- Carries a stepper motor's rotor and drives a pulley.
- Datum: the motor's mounting face as z = 0, outward positive.
- Pulley: 6.35 mm bore, up to z = 20.3 mm; a flat 15 mm long, 5.8 mm over the flat.
- Bearings: 8 mm bore, 7 mm wide, inner rings 12.5 mm outside. They lie at z = -38.5 to -31.5 and -9.05 to -2.05 mm.
- Rotor: two cores with 10.44 mm bores and an axially magnetised ring with an 11 mm bore between them, from z = -28.2 to -11.2 mm. The shaft mustn't short the magnet.
- The housing leaves room back to z = -42 mm.
- Loads: 88 N across at z = 12.8 mm; 225 N inward, which must go into the rear bearing; 0.5 N·m.
- Up to 1,000 rpm, dry air.
- 200,000 a year.

A shaft of ordinary steel would short the magnet it passes through, so I use stainless 303, practically non-magnetic and easy to turn.

The steps follow the load. A 12 mm collar takes the rotor on one side and rests on the rear bearing with the other, so the 225 N goes straight into that bearing. At 12 mm it stays inside the 12.5 mm inner ring. The cores' seat is turned to 10.5 mm, 0.06 mm over their bore. Left plain it wouldn't do: 0.06 mm all round would press with some 500 MPa, at which both the cores' steel and the 303 yield. So the whole seat has a straight knurl of 0.6 mm pitch, whose crests rise 0.15 mm, to 10.8 mm across; they bite into the cores and still pass through the magnet's 11 mm bore. A chamfer at the front leads the cores onto the crests. The seat's front end is the shoulder for the front bearing.

The journals are 8.005 mm and ground. Undercuts, 0.2 mm deep, let bearings and core lie flat on their shoulders.

The shaft is weakest where it drops to 6.35 mm, at z = -1.45 mm: 88 × 14.25 / 25.1 = 50 MPa. It reverses with every turn, so fatigue strength counts, not yield: some 200 MPa for turned 303, still twice the stress if the corner doubles it to 100 MPa. Both ends have 1.8 mm centres, for grinding between centres.

CAD program (build123d, mm):

```python
"""Shaft. z = 0 is its rear end, 39.1 mm behind the mounting face, and +z points outward.
The Z_ constants count from the motor's rear face, 42 mm behind the mounting face."""

from math import radians, tan
from build123d import *

SHAFT_D, SHAFT_OUT = 6.35, 20.3
SHAFT_FLAT = 5.8
SHAFT_FLAT_L = 15.0
REAR_H, FRONT_H = 11.5, 8.5
SHEET_T, STATOR_SHEETS = 0.5, 44
STACK = SHEET_T * STATOR_SHEETS  # height of the stator between the housing's two halves, held within 0.25
Z_STACK_TOP = REAR_H + STACK
Z_FACE = Z_STACK_TOP + FRONT_H
SPIGOT_OUT = 2.0
LEAD_IN = 0.3
CORE_GAP = 0.3  # between the rotor and the housing's rear half, which reaches SPIGOT_OUT into the stator
Z_CORE = REAR_H + SPIGOT_OUT + CORE_GAP
BEARING_BORE = 8.0
BEARING_W = 7.0
JOURNAL_D = 8.005
FRONT_SEAT = 7.5
REAR_SEAT = 8.0
CORE_SEAT_D = 10.5  # as turned, before it is knurled
KNURL_DEPTH, KNURL_RIDGES = 0.15, 55  # a pitch of 0.6; the crests rise as far above the seat as the grooves sink
COLLAR_D = 12.0
UNDERCUT_W, UNDERCUT_H = 0.8, 0.2  # at the collar it is only one sheet wide
WAVE_GAP = 0.55
SHIM_T = 0.5
Z_SHIM = Z_STACK_TOP + FRONT_SEAT - SHIM_T
Z_BEARINGS = (REAR_H - REAR_SEAT, Z_SHIM - WAVE_GAP - BEARING_W)
Z_SHAFT = Z_BEARINGS[0] - 0.6
SHAFT_L = Z_FACE + SHAFT_OUT - Z_SHAFT
SHAFT_STEP = Z_BEARINGS[1] + BEARING_W + 0.6 - Z_SHAFT
REAR_SHOULDER, COLLAR_FACE, FRONT_SHOULDER = (z - Z_SHAFT for z in (Z_BEARINGS[0] + BEARING_W, Z_CORE, Z_BEARINGS[1]))
TIP_CHAMFER, CENTRE_D = 0.6, 1.8


def slope(degrees):
    return tan(radians(degrees))


ON_BASE = (Align.CENTER, Align.CENTER, Align.MIN)


def section(*corners):
    """Half a section to turn about z, from corners (r, z) or (r, z, radius)."""
    with BuildSketch(Plane.XZ) as half:
        Polygon(*[c[:2] for c in corners], align=None)
        for c in corners:
            if len(c) > 2:
                fillet(half.vertices().sort_by_distance(c[:2])[0], c[2])
    return half.sketch


def shaft_profile(stock=0.0):
    """The shaft's outline (r, z) from its rear end; stock stays on the ground diameters."""
    journal, collar, seat, out = JOURNAL_D / 2 + stock, COLLAR_D / 2, CORE_SEAT_D / 2, SHAFT_D / 2 + stock
    return [(journal - LEAD_IN - stock, 0), (journal, LEAD_IN + stock), (journal, REAR_SHOULDER), (collar, REAR_SHOULDER),
            (collar, COLLAR_FACE), (seat + KNURL_DEPTH, COLLAR_FACE), (seat + KNURL_DEPTH, FRONT_SHOULDER - LEAD_IN - KNURL_DEPTH),
            (seat - LEAD_IN, FRONT_SHOULDER), (journal, FRONT_SHOULDER),
            (journal, SHAFT_STEP - LEAD_IN - stock), (journal - LEAD_IN - stock, SHAFT_STEP), (out, SHAFT_STEP),
            (out, SHAFT_L - TIP_CHAMFER - stock), (out - TIP_CHAMFER - stock, SHAFT_L)]


def shaft_undercuts():
    """Diameter, start and width of the grooves that let bearings and core lie flat on their shoulders."""
    seats = (BEARING_BORE, REAR_SHOULDER - UNDERCUT_W, UNDERCUT_W), (CORE_SEAT_D, COLLAR_FACE, SHEET_T), (BEARING_BORE, FRONT_SHOULDER, UNDERCUT_W)
    return [(d - 2 * UNDERCUT_H, z, width) for d, z, width in seats]


def ring(outside, bore, height, edge=0.0):
    with BuildPart() as part:
        Cylinder(outside / 2, height, align=ON_BASE)
        Hole(bore / 2)
        if edge:
            chamfer(part.edges().filter_by(GeomType.CIRCLE), edge)
    return part.part


centre = CENTRE_D / 2 / slope(30)
with BuildPart() as shaft:
    revolve(section((0, centre), (CENTRE_D / 2, 0), *shaft_profile(), (CENTRE_D / 2, SHAFT_L), (0, SHAFT_L - centre)), Axis.Z)
    for d, z, width in shaft_undercuts():
        with Locations((0, 0, z)):
            add(ring(COLLAR_D + 1, d, width), mode=Mode.SUBTRACT)
    # The knurl's grooves, from the undercut at the collar out through the front chamfer
    with BuildSketch(Plane.XY.offset(COLLAR_FACE + SHEET_T / 2)):
        with PolarLocations(CORE_SEAT_D / 2 + KNURL_DEPTH, KNURL_RIDGES):
            RegularPolygon(2 * KNURL_DEPTH, 4)
    extrude(amount=FRONT_SHOULDER - COLLAR_FACE, mode=Mode.SUBTRACT)
    with Locations((SHAFT_FLAT - SHAFT_D / 2, 0, SHAFT_L)):
        Box(SHAFT_D, SHAFT_D, SHAFT_FLAT_L, align=(Align.MIN, Align.CENTER, Align.MAX), mode=Mode.SUBTRACT)

result = shaft.part
```
